A push-in air fitting needs a part that lets a 6 mm plastic tube in and does not let it out. Heights are from the ledge it lies on, z = 0; the tube enters from +z.

- Bore above the ledge 9.8 mm. The ledge leaves a 9 mm opening, with free room 3.3 mm deep below it.
- A sleeve presses down on it between 8.8 and 9.4 mm diameter.
- Pull on the tube at 15 bar: 42 N.
- For release, a ring with a 6.8 mm nose is pushed down 0.9 mm, from z = −1.2 to −2.1. The tube must then come free, and the nose must be pushed back afterwards.
- The tube goes in by hand and is changed often.
- Damp indoor air. 10,000 a year.

It must bite, yield and spring back within 3.3 mm of depth, so I stamp it from 301 spring stainless, 0.1 mm thick.

A flat rim, 9.7 mm outside and 9 mm inside, is clamped between ledge and sleeve. Six teeth lean down toward the tube's end. An entering tube wipes them open; a pull digs them in. Their tips stand on a 5.8 mm circle, so each bites 0.1 mm into the tube.

A tooth carries 42 / 6 = 7 N along the tube. Its curve turns part of that into bending, so the hold at 15 bar has to be tested. From 2.4 mm at the root it tapers to 0.9 mm, which spreads the bending and lets it spring back.

The tooth leaves the rim at 75 degrees, then curves inward to 52. The release nose meets that flatter tip, so the closing teeth push it back up and no other spring is needed. The tips end about 2.4 mm below the ledge.

The model, in build123d:

```python
"""Grip ring. The teeth lean toward the tube's end and bite when it is pulled. They are long and tapered, so that they spring back."""

from math import cos, radians, sin
from build123d import *

TEETH_ROOM_D = 9
GRIP_D, GRIP_T, GRIP_HOLE, GRIP_TEETH = 9.7, 0.1, 5.8, 6
TOOTH_W, TOOTH_TIP_W, TOOTH_ROOT, TOOTH_R, TOOTH_ANGLE = 2.4, 0.9, 4.3, 0.4, 75
TOOTH_L, TOOTH_CURVE_R, TOOTH_TIP_ANGLE = 1, 2, 52  # the tip curves inward, so that it pushes the release ring back
TOOTH_MID_R, CURVE_MID_R = TOOTH_R + GRIP_T / 2, TOOTH_CURVE_R + GRIP_T / 2
TOOTH_CURVE_AT = TOOTH_ROOT - TOOTH_MID_R * sin(radians(TOOTH_ANGLE)) - TOOTH_L * cos(radians(TOOTH_ANGLE))
TOOTH_TIP_AT = TOOTH_CURVE_AT - CURVE_MID_R * (sin(radians(TOOTH_ANGLE)) - sin(radians(TOOTH_TIP_ANGLE)))
TOOTH_TIP_L = (TOOTH_TIP_AT - GRIP_HOLE / 2) / cos(radians(TOOTH_TIP_ANGLE))


def half_section(points):
    """Half of a round piece's section, from (diameter, z) pairs."""
    with BuildSketch(Plane.XZ) as sketch:
        Polygon(*[(d / 2, z) for d, z in points], align=None)
    return sketch.sketch


def tube_section(outside, inside, start, end):
    return half_section([(inside, start), (outside, start), (outside, end), (inside, end)])


with BuildPart() as tooth:
    with BuildSketch(Plane.XZ):
        with BuildLine():
            root = Line((TEETH_ROOM_D / 2 + GRIP_T, GRIP_T / 2), (TOOTH_ROOT, GRIP_T / 2))
            bend = JernArc(root @ 1, root % 1, TOOTH_MID_R, TOOTH_ANGLE)
        trace(line_width=GRIP_T)
    extrude(amount=TOOTH_W / 2, both=True)
    knee, along = Plane.XZ.from_local_coords(bend @ 1), Plane.XZ.from_local_coords(bend % 1)
    with BuildSketch(Plane(knee, x_dir=along, z_dir=along.cross(Vector(0, 1, 0)))):
        Polygon((0, -TOOTH_W / 2), (TOOTH_L, -TOOTH_TIP_W / 2), (TOOTH_L, TOOTH_TIP_W / 2), (0, TOOTH_W / 2), align=None)
    extrude(amount=GRIP_T / 2, both=True)
    with BuildSketch(Plane.XZ):
        with BuildLine():
            curve = JernArc(bend @ 1 + (bend % 1) * TOOTH_L, bend % 1, CURVE_MID_R, TOOTH_TIP_ANGLE - TOOTH_ANGLE)
            PolarLine(curve @ 1, TOOTH_TIP_L, direction=curve % 1)
        trace(line_width=GRIP_T)
    extrude(amount=TOOTH_TIP_W / 2, both=True)
with BuildPart() as ring:
    revolve(tube_section(GRIP_D, TEETH_ROOM_D, 0, GRIP_T), Axis.Z)
    with PolarLocations(0, GRIP_TEETH):
        add(tooth.part)

result = ring.part
```
